Cables in an air shower's side wall must climb from the blower room to the electrics room, through a space of filtered air under pressure. This part leads them through.

Requirements:
- It crosses two horizontal sheets, each 1.2 mm thick, whose undersides are 1042 mm apart. Their holes will be cut to suit.
- It carries one cable of 6.4 mm, and in one wall a second of 5 mm. Both are drawn in from an end.
- Push-in rubber bushes protect the cables at both ends; they need about 10 mm of straight bore and take 4 mm off its diameter.
- The free space around its axis is 33.5 mm across.
- No cable dust may reach the filtered air, at up to 750 Pa. The outside must stand alcohol.
- 600 a year.

A plain round tube does the whole job: it has no seam to seal along its length and needs only a joint at each sheet. Stainless 304 suits the filtered air and welds to stainless partitions.

I choose 25 mm outside with a 1.2 mm wall. The bore is 22.6 mm, and a bush leaves about 18.6. The two cables side by side measure 11.4 mm, so they pull through easily, and the tube keeps 4.2 mm clear all round in its 33.5 mm space.

The length is 1042 + 2 x 15 = 1072 mm. The lower end stands 15 mm below its sheet and the upper end almost 14 mm above. That leaves room for a weld round the tube, and keeps the bush clear of it.

It is sawn to length and needs no other shaping.

CAD program (build123d, mm):

```python
"""Conduit. Its lower end lies on z = 0; DECK_Z and LID_Z are the heights of the two sheets' undersides over the floor."""

from build123d import *

DECK_Z = 570
LID_Z = 1612
CONDUIT_D = 25
CONDUIT_PAST = 15
TUBE_WALL = 1.2
LOW = (Align.CENTER, Align.CENTER, Align.MIN)
CUT = Mode.SUBTRACT


def boss(d, z0, z1, points=((0, 0),), mode=Mode.ADD):
    """Round bosses or bores along z on the piece in hand."""
    with Locations(*[(x, y, min(z0, z1)) for x, y in points]):
        Cylinder(d / 2, abs(z1 - z0), align=LOW, mode=mode)


length = LID_Z - DECK_Z + 2 * CONDUIT_PAST
with BuildPart() as tube:
    boss(CONDUIT_D, 0, length)
    boss(CONDUIT_D - 2 * TUBE_WALL, 0, length, mode=CUT)

result = tube.part
```
